The sheet cover over a lathe's sliding back spindle is open at its front end, and a shield must close it against chips and cutting oil at 2 bar while the spindle's round neck sticks out through it. Measured from the spindle's axis, the cover's side walls have their outer faces 97 to one side and 101 to the other, and their front edges rise upright to 142 above the axis, then lean back by 70 to the roof at 205; the housing's square shoulder stands 1 mm behind these edges, the neck before it grows from 150 to about 155 in diameter, and the housing's feet reach up to 75 below the axis. Cover and shield are lifted off upward in one, with the spindle in place, and 300 are needed a year.

The cover has to come off upward over a neck that stays where it is, so the hole cannot be a closed circle. I cut an arch: 160 wide, round above the axis and open at the bottom. It leaves 2 to 4 mm round the neck's upper half. Below the axis its sides run straight down, and the gap widens to over 30 on each side at the bottom. The housing's shoulder right behind it blocks most of what gets through.

The rest follows the cover's edges. An upright face and a sloping one come from a single 2 mm blank with one bend of 48 degrees, so there is no seam across the corner that the oil hits. The shield is 198 wide, flush with both side walls, and lies on the front of their edges, where it is easily welded from outside.

Beside the arch two legs of 17 and 21 mm remain. They end 60 below the axis, 15 above the housing's feet.

DC01 suits laser, press brake and welding, and it is painted together with the cover.

CAD program (CadQuery, mm):

```python
"""Back spindle shield.

Drawn where it stands in the lathe, with z up: the spindle's axis runs along x at y = BAR_Y, z = BAR_Z,
its nose points to +x, and the upright front edges of the cover's side walls lie at x = 815.
"""

import math
import cadquery as cq

BAR_Y = 620
BAR_Z = 1050
SHEET = 2
HOUSING_HALF = 95

y0 = BAR_Y - HOUSING_HALF - SHEET
y1 = BAR_Y + HOUSING_HALF + 6

# The upper leg leans back from the vertical by this angle
lean = math.atan2(815 - 745, 1255.5 - 1192.5)
bend_inside = (815, 1192.5)
bend_outside = (815 + SHEET, 1192.5 + SHEET * math.tan(lean / 2))

# Bent sheet
piece = (
    cq.Workplane("XZ", origin=(0, y0, 0))
    .polyline([
        (815, 990),
        bend_inside,
        (745, 1255.5),
        (745 + SHEET * math.cos(lean), 1255.5 + SHEET * math.sin(lean)),
        bend_outside,
        (815 + SHEET, 990),
    ])
    .close()
    .extrude(-(y1 - y0))
)
for (x, z), radius in [(bend_inside, SHEET), (bend_outside, 2 * SHEET)]:
    piece = piece.edges(cq.selectors.NearestToPointSelector((x, (y0 + y1) / 2, z))).fillet(radius)

# Round-topped opening for the spindle
opening = (
    cq.Workplane("YZ", origin=(815, 0, 0))
    .moveTo(BAR_Y - 80, 980)
    .lineTo(BAR_Y + 80, 980)
    .lineTo(BAR_Y + 80, BAR_Z)
    .threePointArc((BAR_Y, BAR_Z + 80), (BAR_Y - 80, BAR_Z))
    .close()
    .extrude(SHEET)
)

result = piece.cut(opening)
```
